The plastic hood of a cleaning robot, 20 kg with its sensor turret, needs a frame that carries it and hinges it at the tail. 200 a year.

From the hinge axis: the hood's flat floor, to which the frame is fixed, has its underside 260 mm above and runs from about 195 to 670 mm ahead. Hinge posts stand 503 mm apart inside; the pivots are 10 mm, in 12 mm bushes with 1 mm flanges. The hood's rear wall stands 26 to 30 mm ahead and ends 20 mm above the axis; the frame must pass under it to reach the posts. Gas springs act on 20 mm bosses 202 mm ahead and 118 mm above.

M5 screws come down at x ±104, 449 and 524 mm ahead, and go up at ±158, 508 ahead, and ±206, 293 ahead. Cable seals 27 mm wide pass at ±30, 469 ahead, and 0, 389 ahead; a 12 mm drain at 100 left, 221 ahead.

Worst load: 100 N that pushes the open hood past its end, 1.5 m from the hinge. The springs then pull at 120 mm.

Platform and hinge arms are one piece: a channel of 4 mm S355, 500 mm wide, whose sides run on rearward and down as arms. The hinge then needs no joint in the load path.

The push is the hard case. 100 × 1,500 / 120 = 1,250 N comes on the springs and about as much on the hinges, 625 N an arm. The arm's narrowest place, about 27 mm wide, is 50 mm from the pivot: 31 N m, or 64 MPa.

The arms run 1.5 mm inside the posts, room for the bush flange. Bush seats are reamed after the spring bosses are welded in, so they line up.

The top has holes for clinch nuts under the screws from above and 5.5 mm holes for those from below. Cable holes are 32 mm and the drain's 16 mm, so the seals sit in the hood alone. A window of 340 × 120 mm saves 1.3 kg.

CAD program (build123d, mm):

```python
"""Hood frame. x: to the robot's left, y: rearward from its nose, z: up from the ground. The hinge axis lies at y = 1499, z = 612."""

import math
from build123d import *

SHELL = 4  # wall of the hood
GLUE = 0.1
TURRET_PLAN = [(151, 824), (266, 1340)]  # front and rear corner of the left side, on the floor of its well
TURRET_FLOOR = 876
TURRET_LEAN = 17
TURRET_WALL = 2.5
HOOD_HINGE, HOOD_LEG_X, POST_X = (1499, 612), 250, 251.5
STRUT_TOP = (1297, 730)
STRUT_FOOT = (1318, 488)
HOOD_FRAME_T = 4
STRUT_BOSS_D = 20
MAST_HALF = 84
MAST_FEET = [(x, y) for x in (MAST_HALF + 20, -MAST_HALF - 20) for y in (975, 1050)]
TURRET_BRACKET_Y = (985, 1200)
TURRET_BOLT = 24
WELL_LEADS = [(-30, 1030), (30, 1030), (0, 1110)]
LEAD_HOLE = 25
WELL_DRAIN = (100, 1278)
WELL_DRAIN_D = 12
SIDES = (1, -1)  # left, right


def cos(a):
    return math.cos(math.radians(a))


def outline(*corners):
    """A face through the corners (u, v), or (u, v, radius) where one is rounded."""
    with BuildSketch(mode=Mode.PRIVATE) as sketch:
        turn = sum(a[0] * b[1] - a[1] * b[0] for a, b in zip(corners, corners[1:] + corners[:1]))
        Polygon(*[c[:2] for c in (corners if turn > 0 else corners[::-1])], align=None)
        for u, v, *radius in corners:
            if radius and radius[0] > 0:
                fillet(sketch.vertices().sort_by_distance((u, v, 0))[0], radius[0])
    return sketch.sketch_local


def prism(face, plane, start, end, mode=Mode.ADD, taper=0):
    """Extrudes a face, laid on a plane, from start to end along the plane's normal."""
    return extrude(plane.offset(start) * face, amount=end - start, dir=plane.z_dir, taper=taper, mode=mode)


def aim(at, way, across=None):
    """A place whose z axis points along way."""
    return Location(Plane(at, x_dir=across, z_dir=way))


def rod(d, start, end, places=(Location(),), mode=Mode.ADD):
    """A cylinder along the z axis of each place."""
    with Locations(*[p * Pos(0, 0, (start + end) / 2) for p in places]):
        Cylinder(d / 2, abs(end - start), mode=mode)


def drill(d, places, depth=12, above=1):
    """Holes down the z axis of each place."""
    rod(d, -depth, above, places, Mode.SUBTRACT)


def on(*points):
    """Upright places at these points."""
    return [Pos(*p) for p in points]


def within(frames, places):
    """Each place in each frame."""
    return [f * p for f in frames for p in places]


def raised(places, z):
    return within(places, [Pos(0, 0, z)])


def box_face(u0, u1, v0, v1, radius=0):
    return outline(*[(u, v, radius) for u, v in ((u0, v0), (u1, v0), (u1, v1), (u0, v1))])


def strip(path, t, r):
    """Section of a bent sheet, t thick to the left of the path, with inside radius r."""
    ways = [(Vector(b) - Vector(a)).normalized() for a, b in zip(path, path[1:])]
    near, far = [], []
    for p, a, b in zip(path, [ways[0], *ways], [*ways, ways[-1]]):
        turn, shift = a.cross(b).Z, Vector(-a.Y - b.Y, a.X + b.X) * (t / (1 + a.dot(b)))
        near.append((*p, 0 if abs(turn) < 1e-6 else r + t * (turn > 0)))
        far.append((p[0] + shift.X, p[1] + shift.Y, 0 if abs(turn) < 1e-6 else r + t * (turn < 0)))
    return outline(*near, *far[::-1])


def channel(width, web, tip, t, r):
    """A U section, symmetric about u = 0, from the outer face of its web at v = web to its tips at v = tip."""
    path = [(-width / 2, tip), (-width / 2, web), (width / 2, web), (width / 2, tip)]
    return strip(path if tip > web else path[::-1], t, r)


FRONT = Plane((0, 0, 0), x_dir=(1, 0, 0), z_dir=(0, -1, 0))  # u = x, v = z, normal -y
SIDE = Plane.YZ  # u = y, v = z, normal +x


def across(x, y, z, s=1):
    """A place on the left (s = 1) or right side whose z axis points outward and y axis up."""
    return aim((s * x, y, z), (s, 0, 0), (0, s, 0))


def on_turret(y, s):
    """A place on top of the hood's flat floor, against the inside of the turret's wall; z outward and y up."""
    (x0, y0), (x1, y1) = TURRET_PLAN
    out = Vector(s * (y1 - y0), x0 - x1, 0).normalized()
    point = Vector(s * (x0 + (x1 - x0) * (y - y0) / (y1 - y0)), y, TURRET_FLOOR)
    return aim(point - out * ((2 * TURRET_WALL + 0.2) / cos(TURRET_LEAN) + GLUE), out, Vector(UP).cross(out))


UP = (0, 0, 1)
BACK = (0, 1, 0)
HOOD_PIVOTS = [across(POST_X, *HOOD_HINGE, s) for s in SIDES]
STRUT_BOSSES = [across(HOOD_LEG_X - HOOD_FRAME_T, *eye, s) for eye in (STRUT_FOOT, STRUT_TOP) for s in SIDES]
TURRET_BRACKETS = [on_turret(y, s) for y in TURRET_BRACKET_Y for s in SIDES]
TURRET_HOLE = aim((0, 0, -TURRET_BOLT), BACK)
TURRET_HOLES = within(TURRET_BRACKETS, [TURRET_HOLE])
CLINCH_HOLE = 6.4

with BuildPart() as frame:
    top, (y, z), t, r = TURRET_FLOOR - SHELL, HOOD_HINGE, HOOD_FRAME_T, 5
    prism(channel(2 * HOOD_LEG_X, top, top - 30, t, r), FRONT, -1300, -955)
    leg = outline((955, top - 15), (955, top - 30), (1215, 800, 60), (STRUT_TOP[0] - 22, STRUT_TOP[1] - 22, 20), (1405, 668, 40), (1448, z - 14, 20), (y + 13, z - 14, 12),
                  (y + 13, z + 13, 12), (1460, z + 13, 8), (1448, 700, 40), (1320, top - 15, 20))
    for s in SIDES:
        prism(leg, SIDE, *sorted((s * HOOD_LEG_X, s * (HOOD_LEG_X - t))))
    prism(box_face(-170, 170, 1135, 1255, 30), Plane.XY, top - 5, top, Mode.SUBTRACT)
    drill(CLINCH_HOLE, on(*[(*p, top) for p in MAST_FEET]))
    drill(LEAD_HOLE + 7, on(*[(*p, top) for p in WELL_LEADS]))  # clear of the grommets, which sit in the hood alone
    drill(WELL_DRAIN_D + 4, on((*WELL_DRAIN, top)))
    drill(5.5, TURRET_HOLES)
    drill(12, HOOD_PIVOTS, depth=8)
    drill(STRUT_BOSS_D + 0.2, raised(STRUT_BOSSES[2:], t), depth=8)

result = frame.part
```
